An operator has to see from outside which way a motor-driven valve stands. We need the moving half of that indicator.

It rides on the top end of an upright shaft, 8 mm across with an M4 thread in its end, which makes the same quarter turn as the valve, clockwise from above. It is read through a window above, against a fixed mark at the front. Both end positions must stand out, and the steps of 22.5° between them should be readable.

The cover's roof starts 3 mm above the shaft's end. The opening in it is 37.7 mm across at its underside, and the switches below should not show through. Screw bosses under the roof leave 51 mm of free width. The angle is set at assembly, after the valve has been adjusted.

There is no load, and the space is sealed. Sunlight comes through the window; temperatures run from -30 to 70 °C. 3,000 a year.

A flat disc is enough, cut by laser from 1 mm aluminium sheet. The same laser engraves the marks, so they need no printing and can't peel off.

The disc is 40 mm across. That is 2.3 mm more than the opening, so from straight above its edge stays hidden and it screens the switches below. With the disc on the shaft's end, 2 mm remain up to the roof, and the bosses stay more than 5 mm away.

Five marks cover the quarter turn in steps of 22.5°. The two for the end positions run from 8 to 18.5 mm radius; the three between them start only at 15 mm, so the ends stand out. All of them stop inside the opening's 18.9 mm radius. They are 0.3 mm deep.

The centre hole is a plain 4.5 mm round for an M4 screw. Without a key or flat, the disc can be turned to any angle before it is clamped. The space is sealed, so the aluminium stays bare.

The model, in CadQuery:

```python
"""Dial."""

import cadquery as cq

DIAL_D = 40

result = (
    cq.Workplane("XY")
    .circle(DIAL_D / 2)
    .circle(4.5 / 2)
    .extrude(1)
)

# (inner radius, first angle, angle range, count)
DIAL_TICKS = [(8, 270, 90, 2), (15, 292.5, 45, 3)]

for r, start, span, count in DIAL_TICKS:
    result = (
        result.copyWorkplane(cq.Workplane("XY", origin=(0, 0, 1)))
        .polarArray((r + 18.5) / 2, start, span, count)
        .slot2D(18.5 - r + 0.3, 0.3)
        .cutBlind(-0.3)
    )
```
